- Top and two cheeks of the leading fairing on a centrifuge basket, which meets the air at about 59 m/s.
- Axes from the basket's pivot, on the hanger's outer face: x sideways, y up, z outward; mm.
- A steel frame has sloping side flanges, outer faces at x = ±[259 − 0.176(y + 172) − 0.194z]. Each has seven M8 threads at z = 35, evenly spaced from (273, −291) to (340, −671).
- A curved skin is welded between the cheeks. Outside, its belly rises 18° from y = −748 to z = 102, then rolls at 330 radius about y = −401, z = 0.
- The top closes the shell at y = −172.
- Hoses drop in beside the hanger and need the space out to z = 80.
- The whole shell pulls 13 kN toward −y in flight.
- Three a year.

Top and cheeks meet at two straight edges, so I fold them from one laser-cut blank instead of welding two more seams. The sheet is 5052-H32, 3 mm thick: it takes a 6 mm inside bend and welds well. Mass matters at some 215 g.

The cheeks fold down by about 80° and lie flat on the frame's flanges. Their curved edges follow the skin's outline, so the weld runs along a visible edge and can be dressed smooth. They stop 1 mm short of the hanger's plane.

The top falls 3° outward, and its inner edge bends down 82 mm from the hanger, where the hoses have their way in. From there the cheeks' edges slope to 72 mm below the top at the hanger. The top's cut edge is turned down, 24 mm beyond its bend, which stiffens it and gives the hoses a round bend to touch. But this lip stands square to the sloping top and so leans toward the hanger: from a bend that starts at 90, its lower edge would reach z = 79, 1 mm inside the hoses' space. So the bend starts at 92 (the second value of `FAIRING_NOTCH`), and the lower edge stays 81 mm from the hanger.

Fourteen 8.5 mm holes take M8 screws. Even if they carried all 13 kN, each would press on the sheet with 39 MPa.

The part in CadQuery (millimetres):

```python
"""Nose fairing."""

import math
import cadquery as cq


def sin(degrees):
    return math.sin(math.radians(degrees))


def cos(degrees):
    return math.cos(math.radians(degrees))


def tan(degrees):
    return math.tan(math.radians(degrees))


def polar(radius, angle):
    return radius * cos(angle), radius * sin(angle)


TAB_RELIEF = 6
FAIRING_T = 3
FAIRING_BEND = 6
FAIRING_HOLE = 8.5
FAIRING_GAP = 1
FAIRING_TOP, FAIRING_BOTTOM, FAIRING_HALF = -172, -748, 262
FAIRING_SPLAY, FAIRING_TAPER, FAIRING_FALL, BELLY_ANGLE = 10, 11, 3, 18
NOSE_R_OUT, NOSE_CHIN = 330, 102  # NOSE_CHIN is the Z of the start of the roll
FAIRING_NOTCH, FAIRING_LIP = (72, 92), 24  # the top is cut back for the hoses, and its edge turned down
FRAME_T = 6
FRAME_BEND = 10
FRAME_FLANGE = 32
FRAME_TOP = -262
FRAME_KNEE = -705
SIDE_SCREWS = 7


def fold_plane(a, b):
    """Across a fold from a to b; the sheet lies to its left, and x points out of the sheet's edge."""
    along = (cq.Vector(*b) - cq.Vector(*a)).normalized()
    return cq.Plane(cq.Vector(*a, 0), cq.Vector(along.y, -along.x, 0), along * -1)


def flange(a, b, angle, length, t, r):
    """Folds a flange up from the edge a to b of a sheet that lies on z = 0."""

    def on_bend(radius, turn):
        return radius * sin(turn), r + t - radius * cos(turn)

    profile = cq.Workplane(fold_plane(a, b)).moveTo(0, 0).threePointArc(on_bend(r + t, angle / 2), on_bend(r + t, angle))
    if length:
        profile = profile.line(*polar(length, angle))
    profile = profile.line(*polar(t, angle + 90))
    if length:
        profile = profile.line(*polar(-length, angle))
    return profile.threePointArc(on_bend(r, angle / 2), (0, t)).close().extrude(-math.dist(a, b))


def on_flange(a, b, angle, t, r, along, up):
    """A place on the outer face of that flange."""
    plane = fold_plane(a, b)
    point = cq.Vector((r + t) * sin(angle) + up * cos(angle), (r + t) * (1 - cos(angle)) + up * sin(angle), -along)
    return cq.Plane(plane.toWorldCoords(point), plane.zDir, plane.xDir * sin(angle) - plane.yDir * cos(angle))


def reach(plane, point, way):
    """Where a line meets a plane."""
    return point - way * (plane.toLocalCoords(point).z / way.dot(plane.zDir))


FAIRING_SIDE = cq.Vector(1, tan(FAIRING_SPLAY), tan(FAIRING_TAPER))
SIDE_FOLD = 90 + math.degrees(math.atan(tan(FAIRING_TAPER) * cos(FAIRING_SPLAY)))
X = cq.Vector(1, 0, 0)


def frame_x(y):
    """Where the fairing frame's side flange starts to bend."""
    setback = (FRAME_T + FRAME_BEND) * tan(SIDE_FOLD / 2)
    return FAIRING_HALF - FAIRING_T * FAIRING_SIDE.Length + (FAIRING_TOP - y) * tan(FAIRING_SPLAY) - setback / cos(FAIRING_SPLAY)


FRAME_FOLD = (frame_x(FRAME_KNEE), FRAME_KNEE), (frame_x(FRAME_TOP), FRAME_TOP)
TOP = cq.Plane(cq.Vector(0, FAIRING_TOP, 0), X, cq.Vector(0, -cos(FAIRING_FALL), -sin(FAIRING_FALL)))  # the top's outer face; z points into the fairing
CHEEK = cq.Plane(cq.Vector(FAIRING_HALF, FAIRING_TOP, 0), cq.Vector(FAIRING_SIDE.y, -1, 0), FAIRING_SIDE * -1)  # likewise
CHEEK_FOLD = math.degrees(TOP.zDir.getAngle(CHEEK.zDir))


def belly(z):
    return FAIRING_BOTTOM + z * tan(BELLY_ANGLE), z


# The rounded nose, carried through both cheeks and past the top
roll_y = belly(NOSE_CHIN)[0] + NOSE_R_OUT * cos(BELLY_ANGLE)
roll_z = NOSE_CHIN - NOSE_R_OUT * sin(BELLY_ANGLE)


def on_roll(angle):
    y, z = polar(NOSE_R_OUT, angle)
    return roll_y + y, roll_z + z


side_view = (
    cq.Workplane("YZ")
    .moveTo(*belly(FAIRING_GAP))
    .lineTo(*belly(NOSE_CHIN))
    .threePointArc(on_roll((220 - BELLY_ANGLE) / 2), on_roll(40))
    .lineTo(on_roll(40)[0], FAIRING_GAP)
    .close()
    .extrude(2 * FAIRING_HALF, both=True)
)

# The fold on the top's +x side, from the notch to the brow
setback = (FAIRING_T + FAIRING_BEND) * tan(CHEEK_FOLD / 2)
fold = cq.Workplane(CHEEK).workplane(offset=setback * sin(CHEEK_FOLD)).plane
roll = TOP.toLocalCoords(cq.Vector(0, roll_y, roll_z))
brow_y = roll.y + math.sqrt(NOSE_R_OUT**2 - (roll.z - FAIRING_T) ** 2)
brow = TOP.toWorldCoords((0, brow_y, FAIRING_T)).z
a, b = [(reach(fold, TOP.toWorldCoords((0, y, 0)), X).x, y) for y in (FAIRING_NOTCH[1], round(brow + 1))]

# The top, with its lip and the bends to both cheeks
bend = flange(a, b, CHEEK_FOLD, 0, FAIRING_T, FAIRING_BEND)
top = (
    cq.Workplane("XY")
    .polyline([a, b, (-b[0], b[1]), (-a[0], a[1])])
    .close()
    .extrude(FAIRING_T)
    .union(flange((TAB_RELIEF - a[0], a[1]), (a[0] - TAB_RELIEF, a[1]), 90, FAIRING_LIP, FAIRING_T, FAIRING_BEND))
    .union(bend)
    .union(bend.mirror("YZ"))
)

# The +x cheek's outer face: x runs along the fold, y away from it
start, end = [TOP.toWorldCoords(on_flange(a, b, CHEEK_FOLD, FAIRING_T, FAIRING_BEND, along, 0).origin) for along in (0, 1)]
cheek_plane = cq.Plane(start, start - end, CHEEK.zDir)
notch = cheek_plane.toLocalCoords(reach(cheek_plane, cq.Vector(0, FAIRING_TOP - FAIRING_NOTCH[0], FAIRING_GAP), X))
blank = (
    cq.Workplane(cheek_plane)
    .workplane(offset=FAIRING_T)
    .polyline([(0, 0), (2 * notch.x, 2 * notch.y), (2 * notch.x, 800), (-400, 800), (-400, 0)])
    .close()
    .val()
)
outline = cq.Face.makeFromWires(blank).intersect(side_view.val()).Faces()[0]

# Screw holes, in line with the taps in the frame's side flange
fold_length = math.dist(*FRAME_FOLD)
holes = (
    cq.Workplane(on_flange(*FRAME_FOLD, SIDE_FOLD, FRAME_T, FRAME_BEND, fold_length / 2, FRAME_FLANGE / 2))
    .workplane(offset=-1)
    .rarray(fold_length / SIDE_SCREWS, 1, SIDE_SCREWS, 1)
    .circle(FAIRING_HOLE / 2)
    .extrude(FAIRING_T + 2)
)
cheek = cq.Workplane(obj=cq.Solid.extrudeLinear(outline, cheek_plane.zDir * -FAIRING_T)).cut(holes)

result = cq.Workplane(obj=top.val().moved(cq.Location(TOP))).union(cheek).union(cheek.mirror("YZ"))
```
